In the forearm of an arm prosthesis, a balance spring pulls on one cord and the elbow on another. This part passes the pull from cord to cord. 120 a year.

It turns on a fixed steel axle of 5.94 mm diameter. From the axle's shoulder, which is 8 mm across:
- the first cord runs in a plane at 3 mm, the second at 13.4 mm;
- a steel strap closes the axle's end at 30 mm; the part must not wander between shoulder and strap.

Further points:
- both cords are 1.5 mm thick and end on this part; each pulls with up to 135 N;
- each winds on or off by about 37 mm as the elbow bends;
- both must act at the same radius;
- a frame bar lies 11 mm from the axis;
- no lubrication after assembly.

Acetal runs dry on steel, so the pulley needs no bearing. Both cords together press with 270 N at most, or 270 / (6 x 29.6) = 1.5 MPa on average in the 6 mm bore.

Two grooves with a 15 mm core give both cords the same 8.25 mm working radius. The 37 mm of travel is then 4.5 radians. The grooves are 2.5 mm deep and 3 mm wide, room for two turns of cord side by side. The rims are 20 mm across and clear the frame bar by 1 mm.

A 2 mm hole runs lengthwise, 7.7 mm from the axis, and breaks into both groove floors. Each cord goes through it and is knotted behind its outer rim, so no clamp is needed.

Past the second groove the pulley continues as a 9.2 mm boss toward the strap. That makes it 29.6 mm long, with 0.4 mm of end play and no loose spacer. It is turned and reamed from rod, then drilled.

The model, in CadQuery:

```python
"""Pulley. It turns about z; the axle's shoulder lies at z = -5, and the strap at z = 25."""

import cadquery as cq

CORD_Y = (-2, 8.4)
CORD_D = 1.5
PULLEY_D = 20
PULLEY_CORE = 15
KNOT_R = 7.7
STRAP_Y = 25

AXLE_SHOULDER = CORD_Y[0] - 3
PULLEY = [
    (3, AXLE_SHOULDER + 0.2),
    (PULLEY_D / 2, AXLE_SHOULDER + 0.2),
    *[
        (d / 2, y + dy)
        for y in CORD_Y
        for d, dy in ((PULLEY_D, -CORD_D), (PULLEY_CORE, -CORD_D), (PULLEY_CORE, CORD_D), (PULLEY_D, CORD_D))
    ],
    (PULLEY_D / 2, CORD_Y[1] + 3),
    (4.6, CORD_Y[1] + 3),
    (4.6, STRAP_Y - 0.2),
    (3, STRAP_Y - 0.2),
]

pulley = cq.Workplane("XZ").polyline(PULLEY).close().revolve(360, (0, 0, 0), (0, 1, 0))

# each cord is knotted behind its flange
cord_hole = (
    cq.Workplane("XY", origin=(0, 0, AXLE_SHOULDER))
    .moveTo(KNOT_R, 0)
    .circle(2 / 2)
    .extrude(CORD_Y[1] + 3 - AXLE_SHOULDER)
)

result = pulley.cut(cord_hole)
```
